When a child pushes a toy robot along the floor its locked gears would strip, so each of its four driven wheels turns loose on a 3 mm knurled steel axle and needs a coupling that carries 0.03 N m both ways and slips, both ways alike, before 0.07 N m. Measured outward from the wheel's inner face, the wheel is of acetal, 7 mm wide and hollow from 1.6 mm on, with an 8.8 mm inner radius, a 6.4 mm hub up to 3.4 mm, and twelve notches in its rim from 2.8 mm on, 0.7 mm deep with flanks of 27 degrees; the axle ends at 7.4 mm and the foot's wall begins at 8 mm. The coupling also keeps the wheel on its axle, and 400,000 are needed a year.

Slipping alike both ways is the hard part, since a single curved pawl is pulled one way and pushed the other. Two pawls leave one spoke in opposite directions, so one is always pulled and one pushed. Their noses stand opposite each other and drop into two of the twelve notches together.

Each pawl is an arc 1.3 mm thick on a 7.65 mm radius, about 11 mm long from spoke to nose. To leave a notch the nose moves in by 0.65 mm, a strain of about 1.5 × 1.3 × 0.65 / 10.8² = 1.1 %. Acetal takes that over many clicks, but run dry it wears and squeaks on a wheel that is acetal too, so the notches are greased. A 1 mm radius eases the pawl's root. The slip is estimated at 0.046 N m and is to be tested, as it depends on friction. Grease lowers it, so the test must also show that the greased coupling still carries 0.03 N m.

The hub is pressed on the knurl with a 2.94 mm bore, chamfered where the axle enters. It stays 0.2 mm off the wheel's hub, so the wheel turns freely but cannot come off, and ends flush with the wheel. The whole part is a flat shape, 3.4 mm thick, which a simple mould forms.

The part in OpenSCAD (millimetres):

```openscad
/*
Wheel clutch. Pressed on the axle's end. Its two curved pawls face opposite ways, and click over alike whichever way the robot is pushed along.
*/

$fn = 96;

PLAY = 0.2;  // between mouldings
FAR = 60;  // well past the part, so that the bore cuts right through
AXLE_D = 3;
PRESS = 0.06;
WHEEL_W = 7;
WHEEL_HUB = 3.4;
WHEEL_HUB_D = 6.4;
NOTCH_R = 8.8;
NOTCH_DEEP = 0.7;
PAWL_R = 7.65;
PAWL_T = 1.3;
NOSE_FLANK = 45;
PAWL_ROOT_R = 1;
eps = 0.01;

function arc(r, from, to, steps = 100) =
    [for (i = [0:steps]) let (a = from + (to - from) * i / steps) r * [cos(a), sin(a)]];

// A tooth that points along +X, with its flanks at an angle to the rim.
module pawl_nose(tip, root, flank) {
    half = 0.15 + (tip - root) / tan(flank);
    polygon([[root, -half], [tip, -0.15], [tip, 0.15], [root, half]]);
}

module pawls() {
    // Round the inner corners where the pawls leave the stem
    offset(r = -PAWL_ROOT_R) offset(delta = PAWL_ROOT_R) {
        polygon(concat(
            arc(PAWL_R + PAWL_T / 2, -190, 10),
            arc(PAWL_R - PAWL_T / 2, 10, -190)
        ));
        translate([0, -(PAWL_R + PAWL_T / 2 - 0.2) / 2])
            square([2.4, PAWL_R + PAWL_T / 2 - 0.2], center = true);
    }
    for (side = [0, 1])
        mirror([side, 0])
            pawl_nose(NOTCH_R + NOTCH_DEEP - 0.05, PAWL_R + 0.3, NOSE_FLANK);
}

module clutch() {
    difference() {
        translate([0, 0, WHEEL_HUB + PLAY])
            linear_extrude(WHEEL_W - WHEEL_HUB - PLAY) {
                pawls();
                circle(d = WHEEL_HUB_D);
            }

        // Bore, with a 45 degree lead-in for the axle
        cylinder(d = AXLE_D - PRESS, h = FAR);
        lead = 0.7 - PLAY;
        translate([0, 0, WHEEL_HUB + PLAY - eps])
            cylinder(
                r1 = (AXLE_D + 0.6) / 2 + eps,
                r2 = (AXLE_D + 0.6) / 2 - lead,
                h = lead + eps
            );
    }
}

clutch();
```
